This part closes the top of a cabinet's front end and carries the deck there. Positions are in mm from the cabinet's middle: x to the right, y to the rear.

- The front wall below is 1.5 mm steel, 585 wide, with its face at y -400 and 50 mm corner radii. The side panels begin at y -321.5.
- A stone chuck's front edge lies at y -181, from x -280 to 56; leave 1 mm.
- A bellows lane runs from x 76 to 236, rearward from y -367, and stays open, save that a 25 mm radius rounds its front right corner; the bellows lies 1.5 mm below this sheet.
- Left of the lane, a guide from x 57 to 75 supports this part.
- The left panel's top rim reaches in to x -281. A ledge under it reaches in to x -273 and carries this part's left edge from y -298 to -183.
- An aluminium deck lies on top, held by M4 screws from above at (-268, -337), (-217, -377), (35, -377), and at x -267, -211 and 43 on y -189.
- With the deck off, a hand must reach the wiring below.
- A hand may lean on the deck with 100 N; an angle stiffens the chuck's edge.
- 60 a year.

Everything that meets this part lies in one plane, so it is a flat sheet: 1.5 mm DC01, laser cut, welded to the wall of the same thickness, then powder coated with it.

The front corners repeat the wall's 50 mm radius, so the weld can be dressed into one edge. A tongue runs back to y -182, 1 mm short of the stone. Its right edge at x 75 covers the guide's full 18 mm. The left edge steps in to x -280.5 behind y -322 and leaves 0.5 mm to the panel's rim. At the lane the sheet is cut back to y -367.

A 260 x 135 mm opening with 15 mm corners gives access to the wiring once the deck is off. It leaves 38 mm of sheet along the chuck for the angle and the screws.

The sheet is too thin for M4 threads. Six 5.4 mm holes take self-clinching nuts from below.

The model, in build123d:

```python
"""Front top."""

import math
from dataclasses import dataclass
from functools import cache
from build123d import *

RIGHT = Vector(1, 0, 0)
BACK = Vector(0, 1, 0)
UP, DOWN = Vector(0, 0, 1), Vector(0, 0, -1)
SIDES = (-1, 1)
CUT = Mode.SUBTRACT
CAP = "ISO4762"
BUTTON = "ISO7380"
SUNK = "ISO10642"
CAP_HEAD = {2.5: (4.5, 2), 3: (5.5, 2.5), 4: (7, 3), 5: (8.5, 4), 6: (10, 5), 8: (13, 6)}  # across, key
BUTTON_HEAD = {3: (5.7, 2), 4: (7.6, 2.5), 5: (9.5, 3)}
CLINCH = {3: (4.2, 6.3, 1.5), 4: (5.4, 7.9, 2)}  # self-clinching nuts: hole, across, high
CLINCH_HOLE = {d: sizes[0] for d, sizes in CLINCH.items()}
WIDTH, LENGTH, CORNER_R = 585, 800, 50
SKIN = 1.5
TOP = 350
SIDE_X, END_Y = WIDTH / 2, LENGTH / 2
SEAM_Y = 322
LANE_X = 156
LANE_HALF = 80
LANE_FRONT = -367
LANE_R = 25
LEFT_RIM = 12
DECK_T = 2
HATCH_X, HATCH_Y = (-245, 15), (220, 355)  # service openings under the deck
CHUCK_Y = -13
CHUCK = 336
CHUCK_GAP = 1
GUIDE_IN = 81
GUIDE_OUT = 99
GUIDE_MID = (GUIDE_IN + GUIDE_OUT) / 2


def about(middle, size):
    """The two ends of a size that is centred on middle."""
    return middle - size / 2, middle + size / 2


def polar(radius, angle):
    return radius * math.cos(math.radians(angle)), radius * math.sin(math.radians(angle))


def circle_of(diameter, angles=(45, 135, 225, 315)):
    return [polar(diameter / 2, a) for a in angles]


def facing(point, way, across=None):
    """A place whose z axis points along way."""
    return Plane(origin=point, z_dir=way, x_dir=across or (BACK if abs(way.X) > 0.5 else RIGHT)).location


def boss(points, way, diameter, length, mode=Mode.ADD):
    with Locations(*[facing(p, way) for p in points]):
        Cylinder(diameter / 2, length, align=(Align.CENTER, Align.CENTER, Align.MIN), mode=mode)


def bore(points, way, diameter, depth):
    boss(points, way, diameter, depth, CUT)


def outline(*corners):
    """A sketch through corners (u, v), rounded where a radius follows."""
    with BuildSketch(mode=Mode.PRIVATE) as shape:
        Polygon(*[c[:2] for c in corners], align=None)
        for u, v, radius in (c for c in corners if len(c) == 3):
            fillet(shape.vertices().sort_by_distance((u, v, 0))[0], radius)
    return shape.sketch


def window(u, v, radius):
    return outline((u[0], v[0], radius), (u[1], v[0], radius), (u[1], v[1], radius), (u[0], v[1], radius))


def hexagon(flats):
    return outline(*circle_of(flats / math.cos(math.radians(30)), range(0, 360, 60)))


def prism(sketch, axis, span, mode=Mode.ADD):
    """Extrudes a sketch along "X" (drawn in y, z), "Y" (x, z) or "Z" (x, y)."""
    plane, way = {"X": (Plane.YZ, RIGHT), "Y": (Plane.XZ, BACK), "Z": (Plane.XY, UP)}[axis]
    extrude(Pos(way * min(span)) * (plane * sketch), amount=abs(span[1] - span[0]), dir=way, mode=mode)


def turned(*corners, mode=Mode.ADD):
    """Revolves corners (radius, z) about z."""
    revolve(Plane.XZ * outline(*corners), Axis.Z, mode=mode)


@dataclass
class Screws:
    """Like screws that do one job: the way their shanks point, and the seats of their heads in the machine."""
    name: str
    standard: str
    d: float
    length: float
    way: Vector
    seats: list

    def seen_from(self, at):
        """Seats and way in the coordinates of the piece that lies at this place."""
        plane = Plane(at)
        return [plane.to_local_coords(Vector(p)) for p in self.seats], plane.to_local_coords(plane.origin + self.way)

    def copies(self):
        return [facing(p, -self.way) * make_screw(self.standard, self.d, self.length) for p in self.seats]

    @property
    def names(self):
        return [f"{self.name}-{k + 1}" for k in range(len(self.seats))]


def clinch_holes(at, *sets):
    for screws in sets:
        bore(*screws.seen_from(at), CLINCH_HOLE[screws.d], screws.length)


AT_RIM = Pos(0, 0, TOP)
DECK_NUTS = [p for e in SIDES for p in ((-268, e * 337), (-217, e * 377), (35, e * 377), *((x, CHUCK_Y + e * 176) for x in (-267, -211, 43)))]
DECK_SCREWS = Screws("Deck screw", BUTTON, 4, 8, DOWN, [(x, y, TOP + DECK_T) for x, y in (*DECK_NUTS, *((LANE_X - GUIDE_MID - 2, y) for y in about(CHUCK_Y, 148)))])


@cache
def make_screw(standard, d, length):
    r, lead = d / 2, min(0.12 * d, 0.6)
    shank = [(0, -length), (r - lead, -length), (r, lead - length)]
    with BuildPart() as screw:
        if standard == CAP:
            (head, key), top = CAP_HEAD[d], d
            turned(*shank, (r, 0), (head / 2, 0), (head / 2, 0.9 * top), (0.45 * head, top), (0, top))
        elif standard == BUTTON:
            (head, key), top = BUTTON_HEAD[d], 0.55 * d
            with BuildSketch(Plane.XZ):
                with BuildLine():
                    Polyline((0.62 * key, top), (0, top), *shank, (r, 0), (head / 2, 0), (head / 2, 0.15 * top))
                    RadiusArc((0.62 * key, top), (head / 2, 0.15 * top), 0.55 * head)
                make_face()
            revolve(axis=Axis.Z)
        elif standard == SUNK:
            key, top = BUTTON_HEAD[d][1], 0
            turned(*shank, (r, -0.62 * d), (1.12 * d, 0), (0, 0))
        else:
            key, top = d / 2, 0
            turned(*shank, (r, 0), (0, 0))
        prism(hexagon(key), "Z", (top - d * (0.55 if standard == CAP else 0.35), top), CUT)
    return screw.part


def top_plate(end, lane_end, lane_radius):
    """The top of an end cap: rim, end of the lane, and the seat of the deck."""
    lane, chuck, left = about(LANE_X, 2 * LANE_HALF), CHUCK_Y + end * (CHUCK / 2 + CHUCK_GAP), LEFT_RIM - SIDE_X
    prism(outline((-SIDE_X, end * SEAM_Y), (-SIDE_X, end * END_Y, CORNER_R), (SIDE_X, end * END_Y, CORNER_R), (SIDE_X, end * SEAM_Y),
                  (lane[1], end * SEAM_Y), (lane[1], lane_end, lane_radius), (lane[0] - 1, lane_end, 1), (lane[0] - 1, chuck), (left, chuck), (left, end * SEAM_Y)), "Z", (-SKIN, 0))
    prism(window(HATCH_X, sorted(end * y for y in HATCH_Y), 15), "Z", (-SKIN, 0), CUT)
    clinch_holes(AT_RIM, DECK_SCREWS)


with BuildPart() as top:
    top_plate(-1, LANE_FRONT, LANE_R)

result = top.part
```
